- Top ring of a round coolant tank. It seats the lid and holds the two hose ports.
- Datum: tank axis, at the top edge of the shell; y rearward, z up.
- Shell: 170 mm outside, 1.5 mm wall, welded below.
- Lid: 168 mm across, on six M4 studs at 75 mm radius, at 30° and every 60°. The equipment under it reaches 63 mm from the axis and lifts out upward.
- Ports: 15 mm spigots along y at x = 25.5 and -29.5, z = 33, with shoulders against a face at y = 118.
- A bracket for the overflow pipe is welded underneath at (21.6, 93.5).
- Splash shield in front: an M4 screw along y at x = 3.5, z = 18, with its spacer ending at y = -110.
- Load: 100 N downward on a port's hose barb, at y = 177.
- Water and glycol, -10 to +80 °C. 1,500 a year.

The ports must stay put when someone leans on a hose, and the lid must come off without them. So ring and port bracket are one piece of 2 mm 304, laser cut, bent twice, then welded and passivated.

The ring is 170 mm outside with a 132 mm mouth. That lets the lid's equipment through and leaves a 19 mm land for studs and seal.

A tongue 93 mm wide runs rearward and turns up 52 mm to take the ports in 15.2 mm holes. At the shell's edge the load has a 92 mm lever: 9.2 N·m on 62 mm³ gives 148 MPa. Local peaks may come near 190 MPa, against about 210 MPa yield, so this needs a load test.

A 24 mm tab at the front turns up to meet the shield's spacer. Its hole is 5 mm, which allows for welding tolerance.

The model, in CadQuery:

```python
"""Tank rim. A tongue runs to the rear and turns up to carry the ports; a tab at the front stays the shield."""

import cadquery as cq

CLEAR4 = 4.5
PORT_X = (25.5, -29.5)
PORT_Y = 388
PORT_Z = 501
TANK_Y = 270
TANK_R = 85
PLATE_T = 2
FOAM = 10
RIM_Z = 470
MOUTH_R = 66
BOLT_R = 75
GASKET_GAP = 2
SHELL_TOP, LID_Z = RIM_Z - PLATE_T, RIM_Z + GASKET_GAP
SHIELD_Y = 150
STAY, STAY_W = (3.5, LID_Z + 14), 24


def flange(x, width, end, t, height):
    """A strip from the tank's axis to y = end, with a flange bent up beyond it; inside radius t."""
    out = 1 if end > 0 else -1
    return (
        cq.Workplane("YZ", origin=(x, 0, 0))
        .moveTo(0, 0)
        .lineTo(end, 0)
        .tangentArcPoint((out * 2 * t, 2 * t))
        .lineTo(end + out * 2 * t, height)
        .lineTo(end + out * t, height)
        .lineTo(end + out * t, 2 * t)
        .tangentArcPoint((-out * t, -t))
        .lineTo(0, t)
        .close()
        .extrude(width)
    )


tab = TANK_Y - SHIELD_Y - FOAM - 2 * PLATE_T
left, right, end = PORT_X[1] - 19, PORT_X[0] + 19, PORT_Y - TANK_Y - 2 * PLATE_T

part = (
    cq.Workplane("XY")
    .circle(TANK_R)
    .extrude(PLATE_T)
    .union(flange(left, right - left, end, PLATE_T, PORT_Z - SHELL_TOP + 19))
    .union(flange(STAY[0] - STAY_W / 2, STAY_W, -tab, PLATE_T, STAY[1] - SHELL_TOP + 8))
)

# Mouth and rim studs
part = (
    part.copyWorkplane(cq.Workplane("XY"))
    .circle(MOUTH_R)
    .cutBlind(3)
    .copyWorkplane(cq.Workplane("XY"))
    .polarArray(BOLT_R, 30, 360, 6)
    .circle(4 / 2)
    .cutBlind(3)
)

# Ports in the rear flange, shield screw in the front one
part = (
    part.copyWorkplane(cq.Workplane("XZ", origin=(0, PORT_Y - TANK_Y, 0)))
    .pushPoints([(x, PORT_Z - SHELL_TOP) for x in PORT_X])
    .circle(15.2 / 2)
    .cutBlind(3)
    .copyWorkplane(cq.Workplane("XZ", origin=(0, -tab - PLATE_T, 0)))
    .pushPoints([(STAY[0], STAY[1] - SHELL_TOP)])
    .circle((CLEAR4 + 0.5) / 2)
    .cutBlind(3)
)

result = part
```
